A gripper of 23 kg with a 25 kg load is carried by four mounting pads, 600 a year. Take the lid's top face as datum, on the pad's axis. The lid is 8 mm thick, with a 27 mm bore and four M4 threads on a 35 mm circle, on the pad's cross-lines. The robot's frame is held from above by four M6 screws on the same circle, at 45 degrees to those. A 16 mm guide rod hangs from the pad, its seat starting 1 mm above the datum, and loads it with up to 19 N m. The rod must be free to shift 0.15 mm each way to find its bush before the pad is fixed. That bush's holder, 22 mm across, rises to 0.6 mm below the datum. On some pads a 6 mm pin stands up from the rod's centre into the frame.

One turned piece in 6061-T6, anodised black, joins frame, lid and guide rod. Its pilot, well, rod seat and the flange's underside, which bears on the lid, are cut in one chucking, so the rod hangs square to the lid.

The pilot is 26.7 mm, which gives the 0.3 mm of total play in the lid's bore; four M4 screws then lock the position. Inside the pilot a 23 mm well reaches 1 mm above the lid's face. It leaves 1.6 mm over the raised bush holder and about 0.5 mm round it.

Above the well the 16 H7 seat is 9 mm deep. It ends at a 1 mm web, which stops the rod, and a 6.2 mm hole in the web lets the pin through. The flange is 45 mm across and 11 mm high. The M6 threads run right through it, nearly two diameters, and the M4 heads sink 4.2 mm, clear of the frame.

The part in build123d (millimetres):

```python
"""Boss."""

import math
from build123d import *

LEAD_IN = 0.5  # chamfer on bores, pilots and edges
CLEARANCE = {4: 4.5, 8: 9}
SCREW = 4
SCREW_SINK_D, SCREW_SINK = 7.5, 4.2  # counterbore for an M4 cap head
BOSS_D, BOSS_H = 45, 11
BOSS_CIRCLE = 35
BOSS_MOUNT = 6  # M6 (ISO 261) for the robot's adapter, which the two pins locate by a hole and a slot
BOSS_PILOT_D, BOSS_PILOT_H = 27, 5
BOSS_FLOAT = 0.3  # play of the pilot: each rod finds its bush before its boss is screwed tight
BOSS_WELL_D, BOSS_WELL = 23, 1  # takes the top of the raised bush
BOSS_SEAT_L, BOSS_SEAT_LEAD = 9, 0.3
BOSS_HOLE = 6.2
GUIDE_D = 16
UP = (Align.CENTER, Align.CENTER, Align.MIN)
DOWN = (Align.CENTER, Align.CENTER, Align.MAX)


def ring_of(radius, count, start=0, about=(0, 0)):
    """Points evenly spaced on a circle."""
    turns = [math.radians(start + 360 * k / count) for k in range(count)]
    return [(about[0] + radius * math.cos(t), about[1] + radius * math.sin(t)) for t in turns]


def at_height(points, z):
    return [(x, y, z) for x, y in points]


def circles(part, diameter, z):
    """The round edges of that diameter at that height."""
    return [e for e in part.edges().filter_by(GeomType.CIRCLE) if abs(e.radius - diameter / 2) < 1e-3 and abs(e.arc_center.Z - z) < 1e-3]


with BuildPart() as boss:
    Cylinder(BOSS_D / 2, BOSS_H, align=UP)
    Cylinder((BOSS_PILOT_D - BOSS_FLOAT) / 2, BOSS_PILOT_H, align=DOWN)
    with Locations(Location((0, 0, -BOSS_PILOT_H), (180, 0, 0))):
        CounterBoreHole(GUIDE_D / 2, BOSS_WELL_D / 2, BOSS_PILOT_H + BOSS_WELL, BOSS_PILOT_H + BOSS_WELL + BOSS_SEAT_L)  # 16 H7 for the guide rod
    Hole(BOSS_HOLE / 2)
    chamfer(boss.faces().sort_by(Axis.Z)[-1].edges() + boss.faces().sort_by(Axis.Z)[0].edges() + circles(boss, BOSS_D, 0), LEAD_IN)
    chamfer(circles(boss, GUIDE_D, BOSS_WELL), BOSS_SEAT_LEAD)
    with Locations(*at_height(ring_of(BOSS_CIRCLE / 2, 4), BOSS_H)):
        CounterBoreHole(CLEARANCE[SCREW] / 2, SCREW_SINK_D / 2, SCREW_SINK)
    with Locations(*at_height(ring_of(BOSS_CIRCLE / 2, 4, 45), BOSS_H)):
        CounterSinkHole(BOSS_MOUNT / 2, BOSS_MOUNT / 2 + LEAD_IN, counter_sink_angle=90)

result = boss.part
```
